Our water sonde is nearly weightless once it's submerged, so it drifts off instead of hanging below the boat. It needs ballast under its base. The sonde is a 76 mm cylinder, 2.2 kg in air but only about 4 N in water, with an M8 thread 14 mm deep in the centre of its flat base. Together they should weigh at least 15 N in water and no more than 42 N in air, because of the winch. On every cast they are drawn up through a rounded throat 80 mm in diameter, and may touch down on a stony bottom at 30 m. Keep the ballast under 60 mm long so that it hangs clear of the water when parked. Fresh and salt water. We build twelve boats a year, one each.

Weight in little length asks for a dense metal that needs no coating on stones, so it is 316 stainless, turned from bar and passivated.

The diameter is the sonde's own 76 mm, which passes the 80 mm throat as the sonde does. At 45 mm long the volume is about 194 cm³, or 1.55 kg. In water that adds 13 N, which makes 17 N together; in air the pair weighs 37 N.

One central screw holds it. A 9 mm hole runs through 28 mm of metal, so an M8 × 40 screw enters the sonde's thread by 12 of its 14 mm. Its head lies in a recess 14 mm wide and 17 mm deep, away from stones. The lower edge is rounded to 10 mm for landing on the bottom, and the upper edge has a 2 mm chamfer so that it doesn't catch in the throat on the way up.

The part in build123d (millimetres):

```python
"""Sinker. Hangs under the sonde; z = 0 is its top."""

from build123d import *

CLEAR = {3: 3.4, 4: 4.5, 5: 5.5, 6: 6.6, 8: 9}  # clearance holes
SONDE_D = 76
SINKER, SINKER_RECESS = 45, (14, 17)  # with it the sonde weighs 17 N in water


def outline(points, radius=0, radii=()):
    """A polygon with rounded corners: one radius for all, or one for each."""
    with BuildSketch() as s:
        Polygon(*points, align=None)
        for point, r in zip(points, radii or [radius] * len(points)):
            if r:
                fillet(s.vertices().sort_by_distance((*point, 0))[0], r)
    face = s.sketch.face()
    return face if face.normal_at().Z > 0 else -face


def turned(profile, radii=()):
    """A round piece about z, from its half section (radius, z)."""
    with BuildPart() as p:
        revolve(Plane.XZ * outline(profile, radii=radii), Axis.Z)
    return p.part


(recess, depth), outer, hole = SINKER_RECESS, SONDE_D / 2, CLEAR[8] / 2
profile = [(outer, -SINKER), (outer, -2), (outer - 2, 0), (hole, 0), (hole, depth - SINKER), (recess / 2, depth - SINKER), (recess / 2, -SINKER)]

result = turned(profile, [10])
```
